- Two parallel cross axles end in the open beside a toy vehicle's cockpit. This piece covers them and gives the side rail a pointed end.
- Axles: 4.7 mm across, arms 1.8 mm, 8 mm apart.
- They stand 8.0 mm out of two round connectors of 7.2 mm diameter, whose end faces lie in one plane.
- It is pushed on by hand and must stay on if the toy, 4.1 N, is lifted by it.
- It has to look slim and fast, yet be safe for a child's hands under EN 71-1.
- Space ahead of the axles is free.
- 100,000 a year.

Two blind cross sockets, 7.9 mm deep and 8 mm apart, take the axles. Each grips only over the last 3 mm before its floor, so the piece slides on easily and tightens at the end. At 6 N or more an axle, the pair should hold 12 N against 4.1 N; this is to be tested.

The thickness follows the sockets. It is 7.4 mm at the face and still 7 mm where they end, which leaves about 1.1 mm over the axles. Then it drops to 4 mm within 5 mm and thins to 2.3 mm at the point. That gives the slim look and keeps the solid lump ahead of the sockets short. The lump is still about 5 mm thick, so the first mouldings are to be checked for sink marks there.

The point is rounded to 2.2 mm in side view, which makes the piece about 25 mm long. Two flutes on each side, 0.5 mm deep, are decoration.

ABS is injection moulded for its surface and stiffness. Both sockets face the same way, so one slide forms them.

The part in CadQuery (millimetres):

```python
"""Fairing. Points along +x from two sockets at y = 0 and y = -U; z is its thickness."""

import cadquery as cq

U = 8  # hole pitch
WIDE = 7.4  # the piece's width round one socket
PLAY = 0.06
AXLE, AXLE_ARM = 4.7, 1.8  # cross axle of the system
AXLE_GRIP = 0.04  # a cross bore bears only on the tips of one arm and springs oval: an axle slides in with 6 to 20 N
SOCKET_LAND = 3  # in a solid piece it grips only this far from its floor
FAIRING_SIDE = [(0, 3.7), (0, -11.7), (27, -11.2), (15.5, 3.3)]  # x, y
FAIRING_THICK = [(0, 7.4), (8, 7), (13, 4), (27, 2)]  # x, thickness
FAIRING_FLUTES, FAIRING_FLUTE = [(2, 11, -2.9), (2, 17, -5.1)], 1  # from x, to x, y; their width


def cross_bore(deep, short=0.0):
    """A cross bore from the origin along +x. The arm along y is shorter by short."""
    size, arm = AXLE + PLAY, AXLE_ARM + PLAY
    along_y = (
        cq.Workplane("YZ")
        .rect(2 * size, arm)
        .extrude(deep)
        .intersect(cq.Workplane("YZ").circle((size - short) / 2).extrude(deep))
    )
    along_z = (
        cq.Workplane("YZ")
        .rect(arm, 2 * size)
        .extrude(deep)
        .intersect(cq.Workplane("YZ").circle(size / 2).extrude(deep))
    )
    return (
        along_y.union(along_z)
        .edges("|X")
        .edges(cq.selectors.BoxSelector((0, -arm, -arm), (deep, arm, arm)))
        .fillet(0.4)
    )


def cross_socket(deep):
    """A blind one in a solid piece, its mouth at the origin."""
    grip = cross_bore(deep, PLAY + AXLE_GRIP)  # clear of the axle but for two tips
    guide = cross_bore(deep - SOCKET_LAND)
    return grip.union(guide)


side = (
    cq.Workplane("XY", origin=(0, 0, -U))
    .polyline(FAIRING_SIDE)
    .close()
    .extrude(2 * U)
    .edges(cq.selectors.NearestToPointSelector((*FAIRING_SIDE[3], 0)))
    .fillet(9)
    .edges(">X")
    .fillet(2.2)
)

sections = [
    cq.Workplane("YZ", origin=(x, -U / 2, 0)).slot2D(U + WIDE + 0.1, thick).val()
    for x, thick in FAIRING_THICK
]
part = side.intersect(cq.Workplane(obj=cq.Solid.makeLoft(sections, True)))

socket = cross_socket(U - 0.1)
part = part.cut(socket).cut(socket.translate((0, -U, 0)))

# two shallow flutes on each side
floor = [(x, thick / 2 - FAIRING_FLUTE / 2) for x, thick in FAIRING_THICK]
core = (
    cq.Workplane("XZ", origin=(0, 2 * U, 0))
    .polyline([(x, -z) for x, z in floor] + floor[::-1])
    .close()
    .extrude(4 * U)
)
for start, end, y in FAIRING_FLUTES:
    flute = (
        cq.Workplane("XY", origin=((start + end) / 2, y, -U))
        .slot2D(end - start, FAIRING_FLUTE)
        .extrude(2 * U)
        .cut(core)
    )
    part = part.cut(flute)

result = part
```
